Please design the dark window across the robot's face. A camera looks out through its middle, and children should see a dark band with no works behind it.

Measure from the head's vertical axis, with heights from the middle of the slot. At mid-height the head's wall lies between radius 258 and 262 mm; it curves inward to 257.1 and 261.2 mm at the slot's upper edge, and to 256.6 and 260.6 mm at its lower edge. Its slot is 36 mm high and ends on both sides 111 mm in front of the axis. Behind the slot a frame offers a bed of radius 252.85 mm for gluing, in a rebate 35.5 mm high at the bed that opens outward. The window goes in from the front, through the slot, after the head is closed.

It sees fingers and wiping cloths indoors, and no other load. We build 20 robots a year, with one window each.

The camera needs a clear view and the works need hiding, so I use smoked acrylic. A strip of constant height on a constant radius is flat before bending: I laser-cut it about 566 mm long and bend it hot over a form. Cast acrylic shrinks by about 2% when it is first heated to bending temperature, 11 mm on this length, so the sheet is heated once and cooled flat before it is cut. No mould is needed.

It is 3 mm thick. With a 0.15 mm glue line on the bed, its outer face comes to radius 256 mm. That is 0.6 mm behind the head's wall and 4.6 mm below the skin at the slot's lower edge, and 1.1 and 5.2 mm at the upper one, so the slot's edge frames it. The height is 35 mm: it passes the 36 mm slot and leaves 0.25 mm above and below in the rebate. The arc spans 127 degrees, which stops each end about 1 mm short of the slot's end. The frame backs it, so it needs no holes or screws that would show or start cracks.

The part in build123d (millimetres):

```python
"""Visor."""

import math
from build123d import *

HEAD_R = 262
VISOR_H, VISOR_END, VISOR_T = 36, -111, 3
VISOR_R, VISOR_STRIP = HEAD_R - 6, VISOR_H - 1
VISOR_WRAP = math.degrees(math.acos((1 - VISOR_END) / (VISOR_R - VISOR_T)))

with BuildPart() as part:
    with BuildSketch(Plane.XZ.rotated((0, 0, -90 - VISOR_WRAP))):
        with Locations((VISOR_R - VISOR_T / 2, 0)):
            Rectangle(VISOR_T, VISOR_STRIP)
    revolve(axis=Axis.Z, revolution_arc=2 * VISOR_WRAP)

result = part.part
```
